- Holds an anti-tip roller under the rim of a delivery robot. The roller is normally off the floor and catches the robot when someone pushes it.
- Datum: centre of a square socket, on the underside of the chassis plate, 84 mm above the floor.
- Socket: 10.4 mm square, through 12 mm of steel, open above.
- Roller: 24 mm in diameter, 10 wide, on an M6 stud 10 mm long. Its axis is level, 11 mm outward and 61 mm below the datum. Its middle is 11 mm to one side: left on one side of the robot, right on the other.
- Sills 10 mm high must pass below.
- Worst load: the loaded robot's 589 N on this one roller, upward.
- 6,000 a year; floor dirt and mopping water.

The load stands 11 mm off the socket in two directions, so the leg sees 589 × 0.011 = 6.5 N m about each axis. It is cut from 10 mm steel plate.

At the top, a 10 mm square tenon fills the socket and keeps the leg from turning. It is 11 mm long in a 12 mm plate, so an M5 screw from above pulls the shoulders tight. The leg is 14 mm wide below, which leaves 2 mm of shoulder on two sides of the tenon. If the tenon took all the bending, the 5 mm thread in it counted out, its corners would see 6,480 / 160 for each axis, together 81 MPa. S235 yields at 235.

The foot leans outward to the roller's axis and has a tapped hole right through. The profile is the same from both faces, so one part serves left and right.

With the axis 61 mm down, the roller clears the floor by 11 mm and the sill by 1. Powder coating keeps off the wet.

The model, in FreeCAD:

```python
"""Leading leg. It lies as it is cut: from the datum, x points outward and y up; z runs through its thickness."""

import FreeCAD as App
import Part
from FreeCAD import Vector

FLOOR_Z = 84
FLOOR_T = 12
ROLLER_D = 24
ROLLER_GAP = 6
SILL_GAP = 11
ROLLER_STUD = 6
LEG_W = 14
LEG_T = 10
LEG_KINDS = {"Roller leg": (10, ROLLER_GAP), "Leading leg": (11, SILL_GAP), "Nose leg": (20, SILL_GAP)}  # the toe's reach, and the roller's gap to the floor
LEG_FEET = {kind: (reach, gap + ROLLER_D / 2 - FLOOR_Z) for kind, (reach, gap) in LEG_KINDS.items()}  # the roller's axis, from the leg's shoulders
TENON_H = FLOOR_T - 1

FLOOR_THREAD = 15
kind = "Leading leg"

side = [(LEG_W / 2, 0), (LEG_T / 2, 0), (LEG_T / 2, TENON_H - 1), (LEG_T / 2 - 0.5, TENON_H)]
x, y = LEG_FEET[kind]
z = -LEG_T / 2
start, end = Vector(x - LEG_W / 2, y, z), Vector(x + LEG_W / 2, y, z)
foot = Part.Arc(start, Vector(x, y - LEG_W / 2, z), end).toShape()
outline = Part.makePolygon([end, *[Vector(px, py, z) for px, py in side], *[Vector(-px, py, z) for px, py in side[::-1]], start])
leg = Part.Face(Part.Wire([foot, *outline.Edges])).extrude(Vector(0, 0, LEG_T))
leg = leg.cut(Part.makeCylinder(ROLLER_STUD / 2, LEG_T, Vector(x, y, z)))
for d, length in ((5, FLOOR_THREAD), (4.2, FLOOR_THREAD + 3)):
    leg = leg.cut(Part.makeCylinder(d / 2, length, Vector(0, TENON_H, 0), Vector(0, -1, 0)))

result = leg
Part.show(result)
```
